This fixed post redraws a half shell of 2 mm stainless. It has the shell's inside form. The shell's axis is x and lies in the post's base; z is up.

- Radii: 86 mm from x -170 to -161; 83 from -154 to -145; 90 from -133 to 31; 84 from 43 to 72; 86 from 80 to 170; 84 from 178 to 205.
- Boss: top 114 x 86 mm at x 125, z 100, dipping to z 87 between x 94 and 148.
- A riser carries the base from y -90 to 78. A trimming steel beyond it leaves room to y 90.5. The post must come off while both stay.
- A 12 mm spring pin at x 136 frees the shell. Its head is 22 mm wide and 6 mm high, on a spring 20 mm wide and 50 mm long.
- Load: at most 600 kN, with oiled sheet sliding hard.
- One a year.

Sheet slides over this post at every stroke, so it is made of D2, five-axis milled, hardened, polished and PVD coated. Conical steps join the bands, with 10 mm fillets.

The post has to come off alone, so four M10 screws go down through it into the riser. They stand on the flanks, at y ±60 and ±64, with their heads sunk to a seat 25 mm above the base. The hardened post thus needs no threads. Two blind 12 mm dowel holes in the base locate it.

Toward the trimming steel the base overhangs the riser by up to 12 mm. About 60,000 mm² still bears, so 600 kN gives 10 MPa.

The spring pin runs in a 12 mm bore. Below it, a room 24 mm wide and 56 mm deep takes head and spring. Each end has a 16 mm hole for a lifting pin.

A groove 10 mm wide and 12 mm deep runs round the barrel at x 20, and seven blind holes enter from the top. Left sharp, their rims would score the sliding sheet, and so would those of the pin's bore and the screws' counterbores. All these rims are thus rounded to 1 mm, and polished before the post is coated. The counterbores have no witness grooves to tell them from dowel holes: at 0.5 mm deep these would be too shallow for that radius, and no dowel hole shows on top.

The part in CadQuery (millimetres):

```python
"""Redraw post."""

from math import hypot, radians, tan
import cadquery as cq

SCREW_CLEAR, SCREW_BORE = 11, 18  # M10
ROOT_R = 0.5  # inside corners of the screw, dowel and spring holes
SIDES = (1, -1)


def corners(xs, y):
    return [(x, side * y) for x in xs for side in SIDES]


RIM_R = 1  # on the rims in the face that the sheet slides over; polished before coating
SHELL_R, SHELL_LEFT, SHELL_RIGHT = 90, -170, 205
BARREL_END, COLLAR_R = 31, 86
LIP, NECK, BARREL = (SHELL_LEFT, -161, 86), (-154, -145, 83), (-133, BARREL_END, SHELL_R)  # start, end, radius
WAIST, COLLAR, TAIL = (43, 72, 84), (80, 170, COLLAR_R), (178, SHELL_RIGHT, 84)
SHELL = [(x, radius) for start, end, radius in (LIP, NECK, BARREL, WAIST, COLLAR, TAIL) for x in (start, end)]
BOSS_X, BOSS, BOSS_R, BOSS_TOP, BOSS_DEPTH, FORM_DRAFT = 125, (114, 86), 20, 100, 42, 18
STEP_FILLET, END_FILLET, BOSS_FILLET = 10, 6, 6
SADDLE = [(84, BOSS_TOP), (94, 87), (148, 87), (158, BOSS_TOP)]  # x, z
FORM_DOWELS = [(-125, 0), (178, 0)]
DOWEL_D, DOWEL_DEPTH = 12, 23
SCREWS, SCREW_SEAT = corners([-110], 60) + corners([98], 64), 25
BLIND = [(108, 0, 20), (-55, 0, 20), (-5, 0, 18), (-3, -26, 14), (-3, -48, 14), (-3, 26, 14), (-3, 48, 14)]
BLIND_FLOOR, FORM_SLOT_X, FORM_SLOT, FORM_SLOT_R = 52, 20, (10, 12), 4
POST_BAR_Z, POST_BAR_HOLE, FLOOR_R = 45, (16, 30), 2  # holes for lifting pins, and the floors of all loose holes
CROWN_PIN_D, CROWN_PIN_AT = 12, (136, 0)
EJECTOR_ROOM_D = 24
EJECTOR_SHOULDER = 56
HOLES = [*BLIND, *((x, y, SCREW_BORE) for x, y in SCREWS), (*CROWN_PIN_AT, CROWN_PIN_D)]  # all that open in the sliding face

TOP = cq.Plane((0, 0, BOSS_TOP), (1, 0, 0), (0, 0, 1))
BASE = cq.Plane((0, 0, 0), (1, 0, 0), (0, 0, -1))


def opening(x, y, w, l, radius):
    """A rounded opening."""
    return cq.Sketch().push([(x, y)]).rect(w, l).reset().vertices().fillet(radius).reset()


def bores(plane, points, d, depth, root=0):
    """The room in round pockets under a plane, with a radius where floor and wall meet."""
    room = cq.Workplane(plane).pushPoints(points).circle(d / 2).extrude(-depth)
    if root:
        floor = cq.selectors.DirectionMinMaxSelector(plane.zDir, False)
        room = room.faces(floor).edges().fillet(root)
    return room


def boss():
    """A drafted pad with a saddle across its top and a rounded rim."""
    grow = BOSS_DEPTH * tan(radians(FORM_DRAFT))
    left, right, over = BOSS_X - BOSS[0], BOSS_X + BOSS[0], BOSS_TOP + BOSS_DEPTH
    dip = (
        cq.Sketch()
        .polygon([(left, over), (left, BOSS_TOP), *SADDLE, (right, BOSS_TOP), (right, over), (left, over)])
        .vertices("not (<X or >X)")
        .fillet(STEP_FILLET)
        .reset()
    )
    return (
        cq.Workplane("XY", origin=(0, 0, BOSS_TOP - BOSS_DEPTH))
        .placeSketch(opening(BOSS_X, 0, BOSS[0] + 2 * grow, BOSS[1] + 2 * grow, BOSS_R + grow))
        .extrude(BOSS_DEPTH + 1, taper=FORM_DRAFT)
        .cut(cq.Workplane("XZ").placeSketch(dip).extrude(BOSS[1], both=True))
        .faces()
        .filter(lambda f: f.normalAt().z > 0.5)
        .edges("(not |Y) or <X or >X")
        .fillet(BOSS_FILLET)
    )


def at_boss_foot(edge):
    """Whether an edge runs where the boss meets the shell."""
    ends = (edge.startPoint(), edge.endPoint())
    return edge.Center().z > 60 and all(hypot(v.y, v.z) < COLLAR_R + 0.5 for v in ends)


def at_rim(edge):
    """Whether an edge is a rim of the groove or of a hole in the sliding face."""
    ends = (edge.startPoint(), edge.endPoint())
    on_face = all(hypot(v.y, v.z) > COLLAR_R - 0.5 for v in ends)
    of_slot = all(abs(abs(v.x - FORM_SLOT_X) - FORM_SLOT[0] / 2) < 0.1 for v in ends)
    of_hole = any(all(abs(hypot(v.x - x, v.y - y) - d / 2) < 0.1 for v in ends) for x, y, d in HOLES)
    return on_face and (of_slot or of_hole)


# The inside of the half shell, about an axis along x
profile = (
    cq.Sketch()
    .polygon([(SHELL_LEFT, 0), *SHELL, (SHELL_RIGHT, 0), (SHELL_LEFT, 0)])
    .vertices("not (<X or >X)")
    .fillet(STEP_FILLET)
    .reset()
    .vertices("(<X or >X) and (not <Y)")
    .fillet(END_FILLET)
    .reset()
)
post = (
    cq.Workplane("XY")
    .placeSketch(profile)
    .revolve(180, (0, 0, 0), (1, 0, 0))
    .union(boss())
    .edges()
    .filter(at_boss_foot)
    .fillet(STEP_FILLET)
)

slot = opening(FORM_SLOT_X, SHELL_R, FORM_SLOT[0], 2 * FORM_SLOT[1], FORM_SLOT_R)
post = post.cut(cq.Workplane("XY").placeSketch(slot).revolve(360, (0, 0, 0), (1, 0, 0)))

post = post.cut(bores(BASE, [CROWN_PIN_AT], CROWN_PIN_D, BOSS_TOP))
post = post.cut(bores(BASE, [CROWN_PIN_AT], EJECTOR_ROOM_D, EJECTOR_SHOULDER, ROOT_R))

for x, side in zip((SHELL_RIGHT, SHELL_LEFT), SIDES):
    end = cq.Plane((x, 0, POST_BAR_Z), (0, side, 0), (side, 0, 0))
    post = post.cut(bores(end, [(0, 0)], *POST_BAR_HOLE, FLOOR_R))

for x, y, d in BLIND:
    post = post.cut(bores(TOP, [(x, y)], d, BOSS_TOP - BLIND_FLOOR, FLOOR_R))

post = post.cut(bores(TOP, SCREWS, SCREW_CLEAR, BOSS_TOP))
post = post.cut(bores(TOP, SCREWS, SCREW_BORE, BOSS_TOP - SCREW_SEAT, ROOT_R))
post = post.cut(bores(BASE, FORM_DOWELS, DOWEL_D, DOWEL_DEPTH, ROOT_R))

# Sharp rims would score the sheet
post = post.edges().filter(at_rim).fillet(RIM_R)

result = post
```
